All four wheels of a pool cleaner use this hub, and it carries the final gearing. Datum: wheel axis, z outward from the tyre's open face, in mm.

- Two ball bearings, 28 × 9, start at z 0.5 and 20.5.
- Pinions of 10 teeth (module 1.25, 20 degrees, shift +0.4) reach in to z 16, with their axes 68.75 from the wheel's. They must turn the hub their own way at 12 to 1.
- In one wheel a pinion moves in to 62.5. There it must turn the hub backwards at 9 to 1, and it idles in between.
- The pinions' shafts float, and need an end stop at z 16.5.
- The tyre is 28 wide and 84.3 in inside radius. Its lips reach in to 79.3, and six pairs of keys, 2.6 apart, carry the torque.
- A hubcap presses on a boss 33.6 across from outside, with three keys 5.8 wide.
- Torque 2 N·m, wet, with sand; 240,000 a year.

Acetal makes good wet gears, and a mould can form both of them in one piece, facing the same way. Ratios and pinion give the teeth: a ring of 120, which turns with its pinion, and inside it a sun of 90, which turns against it. About 17 mm lie between their tips. The pinion is 16 mm across, so it idles on its way from one to the other.

A disc 2.5 mm thick closes the outer side and joins boss, gears and rim. A round rib on it, 6.4 mm high, stops the shafts' ends at z 16.5. The boss holds one bearing from each side, against a step between them. Three notches in its outer end take the hubcap's keys.

Behind the ring's teeth the rim is about 2 mm thick. It carries 48 ribs, 2.4 mm wide, which reach a radius of 85.1 mm and so stretch the tyre by 0.8 mm. The tyre's keys straddle six of them. Ribs keep the rim thin where a solid one would shrink and pull the gear out of round.

The model, in CadQuery:

```python
"""Wheel hub. One hub for all four wheels: a ring gear for forward, and a sun gear that reverses the left wheel."""

import math
import cadquery as cq

DRAFT = 0.6
LEAN = math.tan(math.radians(DRAFT))
PRESS = 0.03  # interference a side; whatever is pressed is also shut in, keyed or knurled
MODULE = 1.25
PRESSURE_ANGLE = 20
PINION_SHIFT = 0.4
TOOTH_PLAY = 0.12
SHAFT_PINION = 10
RING_TEETH = 120
SUN_TEETH = 90
RING, SUN = (PINION_SHIFT, 1.15, 1.12), (-PINION_SHIFT, 1.1, 1.2)
MESH_R = MODULE * (RING_TEETH - SHAFT_PINION) / 2
TREAD_R = 86.7
TYRE_WALL = 2.4
TYRE_STRETCH = 0.8
RIM_R, RIM_RIBS, RIM_START, DISC_IN, DISC_OUT = 79.2, 48, 2, 22.9, 25.4  # ribbed rim and disc
BOSS_R, BOSS_END, KEYS, KEY_W = 16.8, 29.7, 3, 6  # boss, and the notches that key the hubcap
BEARING_R = 14
BEARING_W = 9
BEARING_SEATS = (0.5, 20.5)
PINION_END = 16


def polar(r, degrees):
    return r * math.cos(math.radians(degrees)), r * math.sin(math.radians(degrees))


def tip_r(teeth, form):
    shift, height, _ = form
    return MODULE * (teeth / 2 + shift + height)


def tooth_outline(teeth, form, grow, z):
    """Involute teeth with straight flanks, one on the x axis, grown all round by grow. A ring gear is drawn by its opening."""
    (shift, height, depth), pressure, pitch_r = form, math.radians(PRESSURE_ANGLE), MODULE * teeth / 2
    base_r, tip = pitch_r * math.cos(pressure), tip_r(teeth, form) + grow
    root = tip - MODULE * (height + depth)
    thickness = MODULE * (math.pi / 2 + 2 * shift * math.tan(pressure)) + (TOOTH_PLAY if form == RING else -TOOTH_PLAY)

    def flank(r, middle, side):
        roll = math.acos(base_r / r)
        half = thickness / (2 * pitch_r) + grow / base_r + math.tan(pressure) - pressure - math.tan(roll) + roll
        return cq.Vector(*polar(r, middle + side * math.degrees(half)), z)

    points = []
    for k in range(teeth):
        middle = 360 * k / teeth
        points += [flank(root, middle, -1), flank(tip, middle, -1), flank(tip, middle, 1), flank(root, middle, 1)]
    return cq.Wire.makePolygon(points, close=True)


def toothed(teeth, wide, narrow, form, grow):
    """A toothed solid from z = wide to z = narrow, drawn in by the draft on its way."""
    thin = grow - LEAN * abs(narrow - wide)
    rows = [tooth_outline(teeth, form, grow, wide), tooth_outline(teeth, form, thin, narrow)]
    return cq.Workplane(obj=cq.Solid.makeLoft(rows, True))


seat, inner, outer = BEARING_R - PRESS, BEARING_SEATS[0] + BEARING_W, BEARING_SEATS[1]
rib, rim = MESH_R - 3.75, RING_TEETH * MODULE / 2 - 2

sun = toothed(SUN_TEETH, DISC_IN, RIM_START + 1, SUN, grow=0.1).cut(
    cq.Workplane("XY", origin=(0, 0, RIM_START))
    .circle(MODULE * SUN_TEETH / 2 - 4.2)
    .extrude(DISC_IN - RIM_START, taper=DRAFT)
)
ring = toothed(RING_TEETH, RIM_START, DISC_IN, RING, grow=0.07).cut(
    cq.Workplane("XY", origin=(0, 0, RIM_START)).circle(rim - 1).extrude(DISC_IN - RIM_START)
)

# Notches for the hubcap
key_in, key_out = BEARING_R + 1.3, 22
keys = (
    cq.Workplane("XY", origin=(0, 0, BOSS_END + 0.1))
    .polarArray((key_in + key_out) / 2, 0, 360, KEYS)
    .rect(key_out - key_in, KEY_W)
    .extrude(DISC_OUT + 0.3 - (BOSS_END + 0.1), taper=1)
)

# Ribs round the rim
rib_in, rib_out = RIM_R - 1, TREAD_R - TYRE_WALL + TYRE_STRETCH
rim_ribs = (
    cq.Workplane("XY", origin=(0, 0, DISC_OUT))
    .polarArray((rib_in + rib_out) / 2, 0, 360, RIM_RIBS)
    .rect(rib_out - rib_in, 2.4)
    .extrude(TYRE_WALL + 0.2 - DISC_OUT, taper=DRAFT)
)

# Boss with two straight bearing seats, disc, rim, and the rib that the shafts' ends run on
hub = (
    cq.Workplane("XZ")
    .polyline([
        (seat, BEARING_SEATS[0] + 0.8), (seat + 0.3, BEARING_SEATS[0]), (BOSS_R - 0.5, BEARING_SEATS[0]), (BOSS_R - 0.2, DISC_IN),
        (rib - 1.1, DISC_IN), (rib - 0.9, PINION_END + 0.5), (rib + 0.9, PINION_END + 0.5), (rib + 1.1, DISC_IN),
        (rim, DISC_IN), (rim, RIM_START), (RIM_R - 0.25, RIM_START), (RIM_R, DISC_OUT), (21, DISC_OUT), (BOSS_R, DISC_OUT + 1.5), (BOSS_R - 0.05, BOSS_END),
        (seat + 0.3, BOSS_END), (seat, BOSS_END - 0.8), (seat, outer), (12.55, outer), (12.4, inner), (seat, inner),
    ])
    .close()
    .revolve(360, (0, 0, 0), (0, 1, 0))
    .cut(keys)
    .union(rim_ribs)
    .cut(ring)
    .union(sun)
)

result = hub
```
